Six small supports hold a cabinet's sheet-metal cover at the right height above a steel deck. Each stands on the deck's top face, over an M6 thread that goes through the deck's 8 mm. The underside of the cover is 17 mm higher. The cover is 1.5 mm thick with 4.5 mm holes, and an M4 × 8 button-head screw comes down through each of them.

The supports stand on a 370 mm circle. A tub 350 mm across has the same centre, so its wall is 10 mm from each support's axis. The edge of the cover's opening is 8 mm from that axis, and the support should stay hidden under the sheet.

The cover, with the two panels that hang on it, weighs about 14 kg, or 23 N on each support. The screws are undone for service, and the support must not turn out with them. It is damp there, but not splashed. Quantity: 720 a year.

With only 23 N to carry, the pillar can be of aluminium, 6061-T6, which cuts fast and needs no plating in this damp place. It is turned from hexagon bar 10 mm across flats. The flats take a spanner, to tighten the pillar in the deck and, with the panels off, to hold it when the cover's screw is undone.

The body is 17 mm high, the distance from deck to cover. Its corners reach 5.8 mm from the axis, inside the 8 mm to the edge of the opening and 4 mm clear of the tub.

Below is an M6 stud, 8 mm long like the deck's thread. A 2 mm relief at its root lets the shoulder seat flat.

The top has an M4 thread 9 mm deep. The screw enters 8 − 1.5 = 6.5 mm, 1.6 times its diameter, and cannot bottom. More than 5 mm of solid metal remains between this hole and the stud.

The part in FreeCAD (millimetres):

```python
"""Cover pillar."""

import FreeCAD as App
import Part
from FreeCAD import Vector
from math import cos, radians, sin, tan

DRILL_POINT = 140
COARSE = {3: 0.5, 4: 0.7, 5: 0.8, 6: 1, 8: 1.25, 10: 1.5, 12: 1.75}
M6_D, M6_LEAD, M6_RELIEF, M6_WIDTH = 6, 0.7, 4.6, 2
PILLAR_FLATS, PILLAR_H, PILLAR_THREAD = 10, 17, 9
DECK_T = 8


def turned(*points):
    """A turned body from its half section, given as radii and heights."""
    section = [Vector(r, 0, z) for r, z in points]
    face = Part.Face(Part.makePolygon(section + section[:1]))
    return face.revolve(Vector(0, 0, 0), Vector(0, 0, 1), 360)


def hexagon(flats):
    radius = flats / 2 / cos(radians(30))
    corners = [Vector(radius * cos(radians(a)), radius * sin(radians(a)), 0) for a in range(0, 360, 60)]
    return Part.Face(Part.makePolygon(corners + corners[:1]))


def hex_body(flats, height):
    """A length of hexagon bar with its corners turned off."""
    r, lead = 1.2 * flats / 2, 0.11 * flats
    envelope = turned(
        (0, 0), (r - lead, 0), (r, lead),
        (r, height - lead), (r - lead, height), (0, height),
    )
    return hexagon(flats).extrude(Vector(0, 0, height)).common(envelope)


def thread_below(shoulder, end):
    """An M6 thread and its relief under a shoulder."""
    r, relief = M6_D / 2, M6_RELIEF / 2
    root = shoulder - M6_WIDTH
    return turned(
        (0, end), (r - M6_LEAD, end), (r, end + M6_LEAD),
        (r, root - (r - relief)), (relief, root), (relief, shoulder), (0, shoulder),
    )


def tap_blind(top, size, depth):
    """A blind thread; its core hole is three pitches deeper and ends in the drill's point."""
    core, floor = round(size - COARSE[size], 1), depth + 3 * COARSE[size]
    point = core / 2 / tan(radians(DRILL_POINT / 2))
    return turned(
        (0, top), (size / 2, top), (size / 2, top - depth),
        (core / 2, top - depth), (core / 2, top - floor), (0, top - floor - point),
    )


pillar = hex_body(PILLAR_FLATS, PILLAR_H)
pillar = pillar.fuse(thread_below(0, -DECK_T))
pillar = pillar.cut(tap_blind(PILLAR_H, 4, PILLAR_THREAD))

result = pillar.removeSplitter()
Part.show(result)
```
